- A spur pinion that two face-toothed rings drive, one from above and one from below.
- Datum: the rings' axis, distances along the pinion's own axis, mm.
- Rings: 66 face teeth each, module 2, 20 degrees, from radius 66 to 72, tips 13.7 and roots 17.6 from the pinion's axis; ratio 4.4 to 1. Beside the teeth, from radius 60.8 to 79, the rings stand no higher than the roots.
- Shaft: 12.01 journal with a keyway for a 4 x 4 x 14 key, ending at radius 72.7. An end screw with a disc clamps the pinion inward against a collar 15.5 across, whose face is at radius 55.5.
- Torque in a stop: 21.7 Nm, shared by both rings, in both directions.
- Grease lubricated; must not work loose under reversing load.
- 400 a year, one per module.

Sharing 21.7 Nm between two rings at a pitch radius of 15 mm puts 21.7 / 2 / 0.015 = 720 N on each side. The contact is narrow, so the pinion is 16MnCr5, hobbed and case-hardened.

The ratio fixes 15 teeth. That few would be undercut, so the profile is shifted by 0.15. The teeth are 10 mm long, from radius 63 to 73. They overlap the rings' teeth at both ends, so the pinion's exact place along its axis does not matter.

A hub of 19 mm carries the piece on to the collar. It is smaller than the tooth root, so the hob runs out freely, and it lengthens the seat to 17.2 mm. The bore is ground to 11.98 for a press fit of 0.03, which takes up reversing torque without play. The key is a safeguard. The pinion stands 0.3 mm past the shaft's end, so the disc clamps it.

The part in build123d (millimetres):

```python
"""Crown pinion. Its axis is Z, with the rings' axis at z = 0; the brief's radii run toward -Z."""

import math
from typing import NamedTuple
from build123d import *

class Gear(NamedTuple):
    """Involute spur teeth, pressure angle 20 degrees; a tooth points along +X."""
    module: float
    teeth: int
    shift: float = 0.0
    backlash: float = 0.06

    @property
    def pitch_d(self):
        return self.module * self.teeth

    @property
    def tip_d(self):
        return self.module * (self.teeth + 2 + 2 * self.shift)

    @property
    def root_d(self):
        return self.tip_d - 4.5 * self.module

    @property
    def base_r(self):
        return self.pitch_d / 2 * math.cos(PRESSURE)

    def half_tooth(self, r):
        """Half the angle that a tooth takes at radius r."""
        involute = lambda a: math.tan(a) - a
        thickness = self.module * (math.pi / 2 + 2 * self.shift * math.tan(PRESSURE)) - self.backlash
        return thickness / self.pitch_d + involute(PRESSURE) - involute(math.acos(min(1, self.base_r / r)))


class Turned(NamedTuple):
    """A piece that is round about Z: from start upward, steps of (diameter, end) outside and inside. Outer corners are chamfered, but for the diameters in sharp."""
    start: float
    outside: list
    inside: list = []
    chamfer: float = 0.3
    sharp: tuple = ()


def polar(r, angle, centre=(0, 0)):
    return centre[0] + r * math.cos(math.radians(angle)), centre[1] + r * math.sin(math.radians(angle))


PRESSURE = math.radians(20)
TIGHT = 0.01
PRESS = 0.03
CROWN_PINION_GEAR = Gear(2, 15, 0.15)
B6001 = (12, 28, 8)
CROWN_IN = 66
CROWN_OUT = 72
GEAR_PLANE = -36.5
OUTER_SEAT = GEAR_PLANE - 8
PINION_IN = 3 - CROWN_IN
PINION_OUT = -1 - CROWN_OUT
COLLAR_L = 3
PINION_HUB_END = OUTER_SEAT - B6001[2] - COLLAR_L
CROWN_PINION = Turned(PINION_OUT, [(CROWN_PINION_GEAR.tip_d, PINION_IN), (19, PINION_HUB_END)], [(B6001[0] + TIGHT - PRESS, PINION_HUB_END)], sharp=(CROWN_PINION_GEAR.tip_d,))  # pressed on; its key is a safeguard
PINION_KEY = (4, 4, 14)
KEYWAYS = {3: (1.8, 1.4), 4: (2.5, 1.8), 8: (4, 3.3)}


def corners(piece):
    """The half section of a turned piece as (radius, z, chamfer), counter-clockwise."""
    def steps(rows):
        starts = [piece.start, *(end for _, end in rows)]
        return [(d / 2, z) for (d, end), begin in zip(rows, starts) for z in (begin, end)]
    ring = steps(piece.outside) + steps(piece.inside or [(0, piece.outside[-1][1])])[::-1]
    out = []
    for a, b, c in zip(ring[-1:] + ring, ring, ring[1:] + ring[:1]):
        convex = (b[0] - a[0]) * (c[1] - b[1]) - (b[1] - a[1]) * (c[0] - b[0]) > 0
        room = min(math.dist(a, b), math.dist(b, c)) > 2.4 * piece.chamfer
        out.append((*b, piece.chamfer if convex and room and b[0] and 2 * b[0] not in piece.sharp else 0))
    return out


def chamfered(ring):
    """The points of an outline (x, y, chamfer) with its chamfers cut."""
    toward = lambda p, q: tuple(u + (v - u) * p[2] / math.dist(p[:2], q[:2]) for u, v in zip(p[:2], q[:2]))
    return [point for a, b, c in zip(ring[-1:] + ring, ring, ring[1:] + ring[:1]) for point in ((toward(b, a), toward(b, c)) if b[2] else (b[:2],))]


def half_section(points):
    with BuildSketch(Plane.XZ) as section:
        Polygon(*points, align=None)
    return section.sketch


def turn(piece, mode=Mode.ADD):
    revolve(half_section(chamfered(corners(piece))), Axis.Z, mode=mode)


def layer(outline, start, end, plane=Plane.XY, mode=Mode.ADD):
    extrude(plane.offset(start) * outline, end - start, plane.z_dir, mode=mode)


def pocket(outline, start, end, plane=Plane.XY):
    layer(outline, start, end, plane, Mode.SUBTRACT)


def oblong(length, width, r=0.0, spots=((0, 0),)):
    with BuildSketch() as outline:
        with Locations(*spots):
            RectangleRounded(length, width, r) if r else Rectangle(length, width)
    return outline.sketch


def hob(gear, start, end):
    """Cuts the gaps between the teeth."""
    root, tip, pitch = gear.root_d / 2, gear.tip_d / 2, 360 / gear.teeth
    low = max(root, gear.base_r)
    flank = [(r, math.degrees(gear.half_tooth(r))) for r in (low + (tip + 0.1 - low) * k for k in (0, 0.08, 0.25, 0.5, 0.75, 1))]
    near, far = [polar(r, a) for r, a in flank], [polar(r, pitch - a) for r, a in flank]
    feet = [polar(root, flank[0][1]), polar(root, pitch - flank[0][1])]
    with BuildSketch() as gap:
        with BuildLine():
            Spline(near)
            Polyline(near[-1], polar(tip + 0.6, pitch / 2), far[-1])
            Spline(far)
            Polyline([near[0], *feet, far[0]] if low > root else feet)
        make_face()
    cutter = Solid.extrude(Pos(0, 0, start) * gap.face(), (0, 0, end - start))
    add([Rot(0, 0, pitch * k) * cutter for k in range(gear.teeth)], mode=Mode.SUBTRACT)


def hub_keyway(bore, key, start, end):
    reach = bore / 2 + KEYWAYS[key[0]][1]
    pocket(oblong(reach, key[0], spots=[(reach / 2, 0)]), start, end)


blank = CROWN_PINION
gear = CROWN_PINION_GEAR
bore = B6001[0]
key = PINION_KEY
start = PINION_OUT
end = PINION_IN

with BuildPart() as wheel:
    turn(blank)
    hub_keyway(bore, key, blank.start, blank.outside[-1][1])
    hob(gear, start, end)

result = wheel.part
```
